A paint roller's hard PP grip needs a soft surface that a wet, painty hand can hold while it pushes with 50 N. Lengths run rearwards along the grip's axis from the root of the thumb guard. The finished grip is about 21 mm thick at the neck, 11 mm back, 29 mm at 46 mm and 26.5 mm at 104 mm, and soft and hard surfaces must lie flush at the skin's ends. The body is moulded first, with a recess to suit. It has a pole socket up to 19 mm wide from 44 mm to the rear end at 109 mm, and needs at least 2 mm of hard wall round it. The neck is solid round an 8 mm rod. A name panel of 30 × 8 mm, centred at 62.5 mm on the thumb side, stays bare, as does the rim of an 8.5 mm cross hole at 90 mm. The yearly need is 300,000.

I shoot TPE over the PP body, where it bonds to the plastic and needs no glue. The rear end sets the thickness: at 104 mm the grip's radius is about 13.2 mm and the socket's 9.5 mm, so with 2 mm of hard wall some 1.7 mm is left. I take 1.5 mm everywhere, as an even wall fills evenly.

The skin wraps all round the barrel, so it can't peel from a side edge. On the thumb and finger sides it runs forward over the neck in a round-ended tongue. There it fills four slots, 17 mm long and 1.6 mm wide, which key it where thumb and finger push hardest.

It leaves out the name panel, and keeps 0.8 mm clear of the cross hole. Seven fine V-grooves on each side, 0.25 mm deep and 0.5 mm wide, wind across the grip to help a wet hand, and are shallow enough to rinse clean.

The part in CadQuery (millimetres):

```python
"""Grip skin."""

import cadquery as cq
from math import cos, pi, radians, sin

BARREL = [(32, 14.4), (39, 14.6), (46, 14.6), (53, 14.6), (60, 14.5), (67, 14.4), (74, 14.3), (81, 14.2), (88, 14.1),
          (95, 13.9), (101, 13.6), (106, 13), (110, 12)]  # z, radius
GRIP_ROWS = [  # z, half width at the thumb guard's side (-y) and at the finger side (+y), where the body has a bucket hook, height to each, fullness (2 is round)
    (-27, 11, 12, 15, 16.5, 4.2), (-21, 14, 15.5, 15, 16.5, 4.2), (-16, 15, 14, 15.5, 15.7, 4.2), (-10, 15.5, 12.2, 15.5, 14.8, 4.2),
    (-5, 17, 10.8, 15.5, 14.4, 4.3), (0, 14.5, 10, 13.5, 13.5, 4), (5, 11.5, 10, 11.5, 11.3, 3.2),
    (11, 10.2, 10.2, 10.7, 10.7, 3), (18, 11, 11, 11, 11, 3), (25, 13, 13, 13, 13, 2.4),
    *[(z, r, r, r, r, 2) for z, r in BARREL]]
GRIP_END = 109
END_R = 20
SKIN = 1.5
SKIN_FRONT = [(0, 32), (5.2, 30), (7.8, 25), (8, 18), (8.3, 12), (9.1, 7.5), (10.5, 4), (13, 2), (17, 1)]  # y, z: the skin's edges, from the side
SKIN_REAR = [(0, 80), (3.7, 83), (6.3, 88.5), (8.3, 95.5), (9.6, 101), (12, 104.5), (17, 106)]
TONGUE_R, TONGUE_Z = 9, 12  # the skin's round end under the thumb
GROOVE, GROOVE_ANGLES = 0.25, (0, 12, 24, 36, 50, 70, 87)
GROOVES = [(14, 15, 21, 34, 42, 41, 38), (31, 33, 41, 49, 51, 48, 45), (49, 51, 56, 59, 58, 55, 52), (75, 74, 72, 70, 67, 63, 60),
           (82, 81, 79, 76, 73, 69, 66), (97, 96, 92, 85, 80, 75, 72), (101, 100, 97, 91, 86, 80, 76)]  # z at each angle from the top
PANEL_L = 30
PANEL_W = 8
PANEL_Z = 62.5
HOLE_D, HOLE_RIM, HOLE_Z = 8.5, 0.8, 90
KEY_L, KEY_W, KEY_X, KEY_Y, KEY_Z = 17, 1.6, 6.4, 2.5, 15.5  # four slots core out the neck, and the skin keys into them


def grip_form(inset=0):
    """The grip's flowing outside, or the same so far beneath it."""
    sections = []
    for z, guard_w, hook_w, guard_h, hook_h, n in GRIP_ROWS:
        points = []
        for k in range(24):
            c, s = cos(k * pi / 12), sin(k * pi / 12)
            u, v = (t / (abs(c) ** n + abs(s) ** n) ** (1 / n) for t in (c, s))
            half_w = (hook_w + guard_w + v * (hook_w - guard_w)) / 2 - inset
            points.append(cq.Vector(u * half_w, (hook_h - guard_h + v * (hook_h + guard_h - 2 * inset)) / 2, z))
        edge = cq.Edge.makeSpline(points, periodic=True, parameters=list(range(25)))
        sections.append(cq.Wire.assembleEdges([edge]))
    return cq.Solid.makeLoft(sections)


def mirrored(half):
    """A line of (across, z) that starts in the middle, and the same on the other side."""
    return [(-across, z) for across, z in half[:0:-1]] + half


def skin_keys():
    return (
        cq.Workplane("XZ")
        .workplane(offset=KEY_Y)
        .pushPoints([(KEY_X, KEY_Z), (-KEY_X, KEY_Z)])
        .slot2D(KEY_L, KEY_W, 90)
        .extrude(10, taper=-1)
        .mirror("XZ", union=True)
    )


def skin_room():
    """Where the soft skin lies: all round the grip, but for the name panel and the hole's rim."""
    front, rear = mirrored(SKIN_FRONT), mirrored(SKIN_REAR)
    side_view = (
        cq.Workplane("YZ")
        .spline(front)
        .lineTo(*rear[-1])
        .spline(rear[::-1])
        .close()
        .extrude(END_R, both=True)
    )
    top_view = (
        cq.Workplane("XZ")
        .moveTo(-END_R, TONGUE_Z)
        .lineTo(-TONGUE_R, TONGUE_Z)
        .threePointArc((0, TONGUE_Z - TONGUE_R), (TONGUE_R, TONGUE_Z))
        .lineTo(END_R, TONGUE_Z)
        .lineTo(END_R, TONGUE_Z + GRIP_END)
        .lineTo(-END_R, TONGUE_Z + GRIP_END)
        .close()
        .extrude(END_R, both=True)
    )
    panel = cq.Workplane("XZ").center(0, PANEL_Z).slot2D(PANEL_L, PANEL_W, 90).extrude(20)
    hole = cq.Workplane("XZ").center(0, HOLE_Z).circle(HOLE_D / 2 + HOLE_RIM).extrude(20, both=True)
    return side_view.intersect(top_view).cut(panel).cut(hole).cut(grip_form(SKIN)).union(skin_keys())


grip = grip_form()
grip_side = cq.Workplane(obj=grip).faces("%BSPLINE").val()


def groove(heights, side):
    """One fine V-groove that winds over the skin from flank to flank, on the thumb side (-1) or the finger side (1)."""
    unrolled = cq.Edge.makeSpline([cq.Vector(angle, z) for angle, z in mirrored(list(zip(GROOVE_ANGLES, heights)))])
    points = []
    for p in unrolled.positions([k / 28 for k in range(29)]):
        start = cq.Vector(0, 0, p.y)
        direction = cq.Vector(sin(radians(p.x)), side * cos(radians(p.x)), 0)
        ray = cq.Edge.makeLine(start, start + direction * END_R)
        hits = [vertex.Center() for vertex in ray.intersect(grip).Vertices()]
        points.append(max(hits, key=lambda hit: hit.dot(direction)))

    along = [0.0]  # the path's parameter at each point
    for a, b in zip(points, points[1:]):
        along.append(along[-1] + (b - a).Length)
    path = cq.Edge.makeSpline(points, parameters=along)

    vee = cq.Wire.makePolygon(
        [cq.Vector(-GROOVE, 0), cq.Vector(GROOVE, 2 * GROOVE), cq.Vector(GROOVE, -2 * GROOVE)], close=True)
    sections = []
    for point, t in zip(points, along):
        plane = cq.Plane(point, grip_side.normalAt(point), path.tangentAt(t, mode="parameter"))
        sections.append(vee.moved(cq.Location(plane)))
    return cq.Solid.makeLoft(sections)


grooves = cq.Compound.makeCompound([groove(heights, side) for heights in GROOVES for side in (-1, 1)])
skin = cq.Workplane(obj=grip).intersect(skin_room()).cut(grooves)

result = skin
```
